This is the fixed front cover of a robot mower's console, around the stop button. From the lawn under the drive axle (x forward, y left, z up), it stands on a flat deck at z 228, which ends in front at x 82.5. Behind it a flap ends at x 27 with a domed section, 114 mm wide with its top at z 253.5, that the cowl should carry on without a step. The deck has 3.3 mm holes at (43, ±32), reached from below, each in a recess of 6.6 mm with an O-ring that must be pressed flush. The button is 42 mm wide from x 31 to 72, and its top swings a little over 2 mm forward; a tongue of the flap, 16 mm wide, reaches to x 30 at z 246. The hood's opening ends at x 94, with its lower edge at z 245, and moves 9.5 mm rearward. Sun, hose water and hands; 20,000 a year.

The cowl carries the flap's dome forward from x 28, 1 mm from the flap's edge, and brings it down to the deck's level at x 86. There the front wall hangs free, its face 3.4 mm past the deck's edge, and the cowl stands on its sides. At x 79 the dome is only 241 mm high, so the hood's edge at z 245 can pass over it when a bump pushes the hood back.

The window is about 1 mm wider than the button on each side. In front it leaves over 4 mm, because the button's top swings a little over 2 mm that way. To the rear it is open, so the flap's tongue can reach the button. That makes the cowl a horseshoe, held on both arms.

Two bosses take screws from under the deck, so none show. They are 8.6 mm across and cover the 6.6 mm recesses, pressing the O-rings flush.

It is moulded in ASA for the sun, with a 2.5 mm wall and a textured face that hides scratches.

The model, in CadQuery:

```python
"""Console cowl."""

import math
import cadquery as cq

LEAN = math.tan(math.radians(0.6))  # draft of bosses, ribs and bores
SMALL_PILOT = 2.3
DECK = 228
DOME = [(-152, 38, 232.5), (-147, 50, 239.5), (-140, 58, 242.5), (-125, 66, 245.5), (-100, 72, 248.5), (-50, 74, 252), (0, 68, 254), (28, 57, 253.5), (50, 46, 251), (68, 35, 247), (79, 26, 241), (86, 16, 233)]  # x, half width, top
DOME_WALL = 2.5
FLAP_FRONT = 27
COWL_FRONT = DOME[-1][0] - 0.1
COWL_SCREWS = [(43, -32), (43, 32)]
BUTTON = [(72, 11), (62, 21), (31, 21), (31, -21), (62, -21), (72, -11)]
SEALED_BOSS = 8.6
WINDOW_LEAN = 0.4 / 45  # the button window widens upward


def through(knots, values, t):
    """The value at t of a cubic through the values, which never overshoots them."""
    spans = [v - u for u, v in zip(knots, knots[1:])]
    rates = [(b - a) / h for a, b, h in zip(values, values[1:], spans)]
    inner = [2 * p * q / (p + q) if p * q > 0 else 0 for p, q in zip(rates, rates[1:])]
    slopes = [rates[0], *inner, rates[-1]]
    i = max([0, *(k for k in range(len(spans)) if knots[k] <= t)])
    s, h = (t - knots[i]) / spans[i], spans[i]
    return (1 + 2 * s) * (1 - s) ** 2 * values[i] + s * (1 - s) ** 2 * h * slopes[i] + s * s * (3 - 2 * s) * values[i + 1] + s * s * (s - 1) * h * slopes[i + 1]


def dome_row(x):
    knots = [row[0] for row in DOME]
    return [through(knots, [row[k] for row in DOME], x) for k in (1, 2)]


def rim(x, half, high):
    """One cross-section of the swell, closed below the deck."""
    turns = [math.pi * k / 8 for k in range(9)]
    points = [
        cq.Vector(
            x,
            half * math.copysign(abs(math.cos(t)) ** 0.8, math.cos(t)) * (1 - 0.04 * math.sin(t)),
            DECK - 2 + (high - DECK + 2) * abs(math.sin(t)) ** 0.8,
        )
        for t in turns
    ]
    return cq.Wire.assembleEdges([
        cq.Edge.makeSpline(points, parameters=list(range(9))),
        cq.Edge.makeLine(points[-1], points[0]),
    ])


def dome(inset):
    """The swell of rain sensor housing, flap and cowl, or what lies so far within it; it reaches below the deck."""
    x0, x1, rims = DOME[0][0], DOME[-1][0], []
    for k in range(25):
        s = (1 - math.cos(math.pi * (0.08 + 0.84 * k / 24))) / 2
        s = (s - 0.0157) / 0.9686
        x = x0 + (x1 - x0) * min(max(s, 0), 1)
        half, high = dome_row(x)
        rims.append(rim(x + inset * (1 - 2 * s) ** 9, half - inset * 1.25, high - inset * (1 - 0.3 * (1 - 2 * s) ** 10)))
    return cq.Workplane(obj=cq.Solid.makeLoft(rims))


def dome_shell(x0, x1, front_lean=0.0):
    """The swell's wall between two cuts, of which the front one may lean inward."""
    span = (
        cq.Workplane("XZ")
        .polyline([(x0, DECK), (x1, DECK), (x1 - front_lean * 42, DECK + 42), (x0, DECK + 42)])
        .close()
        .extrude(90, both=True)
    )
    return dome(0).intersect(span).cut(dome(DOME_WALL))


def dome_bosses(places, d):
    """Bosses with cored holes, which end within the swell's wall."""
    bosses = cq.Workplane()
    for x, y in places:
        length = 260 - DECK
        boss = cq.Solid.makeCone(d / 2, d / 2 + LEAN * length, length, cq.Vector(x, y, DECK))
        depth = 261 - (DECK - 0.1)
        pilot = cq.Solid.makeCone(SMALL_PILOT / 2, SMALL_PILOT / 2 - LEAN * depth, depth, cq.Vector(x, y, DECK - 0.1))
        bosses = bosses.add(boss.cut(pilot))
    return bosses.combine().intersect(dome(DOME_WALL / 2))


def button_window():
    """The opening round the buttons, 0.8 clear at 3 below the deck."""
    points = [(x + (3.4 if x > 40 else -12), y) for x, y in BUTTON]
    profile = cq.Sketch().polygon([*points, points[0]]).vertices().fillet(4)
    start = DECK - 3 - 0.8 / WINDOW_LEAN
    return (
        cq.Workplane("XY", origin=(0, 0, start))
        .placeSketch(profile)
        .extrude(270 - start, taper=-math.degrees(math.atan(WINDOW_LEAN)))
    )


cowl = (
    dome_shell(FLAP_FRONT + 1, COWL_FRONT, front_lean=0.03)
    .union(dome_bosses(COWL_SCREWS, SEALED_BOSS))
    .cut(button_window())
)

result = cowl
```
